Drives the rotation of an inspection camera's head. Heights are from the lower end of the mating gear's teeth, toward the motor.

- Mating gear: brass, module 0.5, 66 teeth, toothed from 0 to 4 mm, axis 21 mm away. The pinion slides into mesh from the motor's side.
- Motor shaft: 3 mm with a flat, 2.5 mm across it; the tip is at 0.8 mm.
- The heads of the motor's screws begin at 7.7 mm, 4.5 mm from the shaft's axis.
- The head's floor is at -1.1 mm.
- Torque: a clutch slips at 0.16 N m on this shaft. 100 rpm, both directions.
- Greased, in dry gas; must come off for a motor change.
- 200 a year.

With 66 teeth on the other gear and 21 mm between the axes, the pinion has 18 teeth and is 10 mm across the tips. At 0.16 N m a tooth carries 0.16 / 0.0045 = 36 N, about 59 MPa at the root. Plain 303 stainless is enough, without hardening.

It is turned from bar, and the teeth are cut afterwards. The hub behind them is 7.5 mm across, just under the root circle of 7.75, so the cutter runs out freely over it.

The hub carries an M2 set screw that bears on the shaft's flat: the torque is positive and the pinion comes off again. The screw, 2.5 mm long, ends below the hub's surface. In all the pinion is 7.2 mm long, which leaves 0.5 mm to the motor's screw heads. The leading ends of the teeth are bevelled by 0.7 mm to find the mesh.

CAD program (build123d, mm):

```python
"""Roll pinion."""

from math import acos, cos, degrees, pi, radians, sin, tan
from build123d import *

LEAD_IN = 0.3
SIDES = (-1, 1)
FINE_M = 0.5
PINION_TEETH = 18
FINE_W = 4


def polar(r, angle):
    return r * cos(radians(angle)), r * sin(radians(angle))


def facing(at, way, x_dir=None):
    return Location(Plane(origin=at, x_dir=x_dir, z_dir=way))


def outline(plane, points):
    """A polygon; a third number rounds that corner."""
    with BuildSketch(plane) as sketch:
        Polygon(*[p[:2] for p in points], align=None)
        for x, y, r in (p for p in points if len(p) > 2):
            fillet(sketch.vertices().sort_by_distance((x, y, 0))[0], r)
    return sketch.sketch


def turn(profile):
    revolve(outline(Plane.XZ, profile), Axis.Z)


def holes(spots, into, *steps):
    """Stepped holes: (diameter, depth) from the mouth inward, or (diameter, depth, diameter there) for a taper."""
    points, top = [(0, 0, 0)], 0
    for d, depth, *end in steps:
        points += [p for p in ((d / 2, 0, top), ((end or [d])[0] / 2, 0, depth)) if p != points[-1]]
        top = depth
    cutter = Solid.revolve(Face(Wire.make_polygon(points + [(0, 0, top)] * bool(points[-1][0]))), 360, Axis.Z)
    add([cutter.moved(facing(spot, into)) for spot in spots], mode=Mode.SUBTRACT)


def flank(module, teeth, backlash, pitch_r, radii):
    """Half the angle that a 20 degree involute tooth spans at each radius."""
    base, involute = pitch_r * cos(radians(20)), lambda a: tan(a) - a
    return [degrees((pi * module / 2 - backlash) / (2 * pitch_r) + involute(radians(20)) - involute(acos(min(base / r, 1)))) for r in radii]


def gear_outline(plane, module, teeth, backlash, pitch_r=None, tip=0):
    pitch_r = pitch_r or module * teeth / 2
    radii = (pitch_r - 1.25 * module, pitch_r, pitch_r + module * (1 + tip))
    halves, step = flank(module, teeth, backlash, pitch_r, radii), 360 / teeth
    edges = []
    for k in range(teeth):
        rise, fall = ([polar(r, k * step + s * h) for r, h in zip(radii, halves)] for s in SIDES)
        edges += [Edge.make_three_point_arc(*rise), Edge.make_line(rise[2], fall[2]), Edge.make_three_point_arc(*fall[::-1]), Edge.make_line(fall[0], polar(radii[0], (k + 1) * step - halves[0]))]
    return plane * Face(Wire(edges))


FINE_BACKLASH = 0.05
TOOTH_LEAD_IN = 0.7
PINION_TIP = FINE_M * (PINION_TEETH / 2 + 1)


def cut_teeth(plane, teeth, backlash, width):
    with BuildSketch() as gaps:
        Circle(FINE_M * teeth / 2 + 2)
        add(gear_outline(Plane.XY, FINE_M, teeth, backlash, tip=0.1), mode=Mode.SUBTRACT)
    extrude(plane * gaps.sketch, width, mode=Mode.SUBTRACT)


PINION_L, PINION_HUB, ROLL_SCREW = 7.2, 3.75, 5.5
PINION_PROFILE = [(1.51, 0), (PINION_TIP - TOOTH_LEAD_IN, 0), (PINION_TIP, TOOTH_LEAD_IN), (PINION_TIP, FINE_W), (PINION_HUB, FINE_W), (PINION_HUB, PINION_L), (1.51 + LEAD_IN, PINION_L), (1.51, PINION_L - LEAD_IN)]

with BuildPart() as pinion:
    turn(PINION_PROFILE)
    cut_teeth(Plane.XY, PINION_TEETH, FINE_BACKLASH, FINE_W)
    holes([(0, 0, ROLL_SCREW)], (0, 1, 0), (2, 5))

result = pinion.part
```
